- The face of a robot's wrist to which users bolt their tools.
- Datum: the reducer's output face and axis.
- Reducer: output ring 53 mm across, standing 3 mm proud of its housing; eight M3 threads on 46.5 mm.
- Tool side to ISO 9409-1-31.5-4-M5: 40 mm h8 pilot, free for 6 mm; 20 mm H7 recess; four M5 threads and a 5 mm pin hole on 31.5 mm.
- The tool face lies at most 12 mm from the datum.
- A fixed post stands beside it; its nearest edge is 29.3 mm from the axis.
- Peak torque 16.5 N m, peak bending 23 N m. Tools are changed often.
- The zero position must be visible from the side.
- 4,000 a year.

The flange joins two given bolt patterns in little height. Frequent tool changes would wear aluminium threads and chip paint, so it is turned from stainless 303 and drilled on the mill.

A 53 mm recess, 2 mm deep, centres it on the reducer. The disc is 58 mm across and 4 mm thick; the pilot rises 6 mm above it, which puts the tool face at 10 mm.

The M3 heads must not stand in the pilot's 6 mm. Low heads, 2 mm high, are sunk to leave 1.9 mm of steel under them. At 1.5 kN each the screws hold 8 × 1,500 × 0.15 × 0.023 = 41 N m, and 23 N m of bending adds about 250 N to the worst one.

A notch in the rim marks zero. The rim passes the fixed post by only 0.3 mm, so the post must stand straight.

The model, in CadQuery:

```python
"""Tool flange."""

import cadquery as cq

FLANGE_X = 82
CLEAR = {3: 3.4, 4: 4.5, 5: 5.5, 6: 6.6, 8: 9, 10: 11, 12: 13.5}
MARK = (-1.25, 1.25)  # a notch on both sides of each joint; they line up at the axis's zero
REDUCER_6_LENGTH = 28
REDUCER_6_OUT_D = 53
REDUCER_6_OUT_PCD = 46.5
PILOT_DEPTH = 2
TILT_NOSE = 38
ADAPTER_THICK = 6
FLANGE_SEAT = TILT_NOSE + ADAPTER_THICK + REDUCER_6_LENGTH
FLANGE_THICK = FLANGE_X - FLANGE_SEAT
FLANGE = [(REDUCER_6_OUT_D / 2, -PILOT_DEPTH), (29, -PILOT_DEPTH), (29, 3.5), (28.5, 4), (19.99, 4), (19.99, FLANGE_THICK - 0.5), (19.5, FLANGE_THICK),
          (10.5, FLANGE_THICK), (10, FLANGE_THICK - 0.5), (10, 0), (REDUCER_6_OUT_D / 2, 0)]

bolt_seat = cq.Workplane("XY", origin=(0, 0, 1.9)).polarArray(REDUCER_6_OUT_PCD / 2, 22.5, 360, 8)
flange_bolts = bolt_seat.circle(CLEAR[3] / 2).extrude(-3)
# the low heads lie under the shoulder, and leave the pilot its 6 mm
flange_sinks = (
    cq.Workplane("XY", origin=(0, 0, 1.9))
    .polarArray(REDUCER_6_OUT_PCD / 2, 22.5, 360, 8)
    .circle(6 / 2)
    .extrude(3)
)
flange_pin = cq.Workplane("XY", origin=(0, 0, FLANGE_THICK)).center(0, 31.5 / 2).circle(5 / 2).extrude(-6)
flange_mark = (
    cq.Workplane("XY", origin=(0, 0, 4))
    .center(0, (28 + 32.5) / 2)
    .rect(MARK[1] - MARK[0], 32.5 - 28)
    .extrude(-3)
    .edges("|Z")
    .fillet(1)
)
flange_threads = (
    cq.Workplane("XY", origin=(0, 0, FLANGE_THICK))
    .polarArray(31.5 / 2, 45, 360, 4)
    .circle(5 / 2)
    .extrude(-12)
)

flange = (
    cq.Workplane("XZ")
    .polyline(FLANGE)
    .close()
    .revolve(360, (0, 0, 0), (0, 1, 0))
    .cut(flange_bolts)
    .cut(flange_sinks)
    .cut(flange_pin)
    .cut(flange_mark)
    .cut(flange_threads)
)

result = flange
```
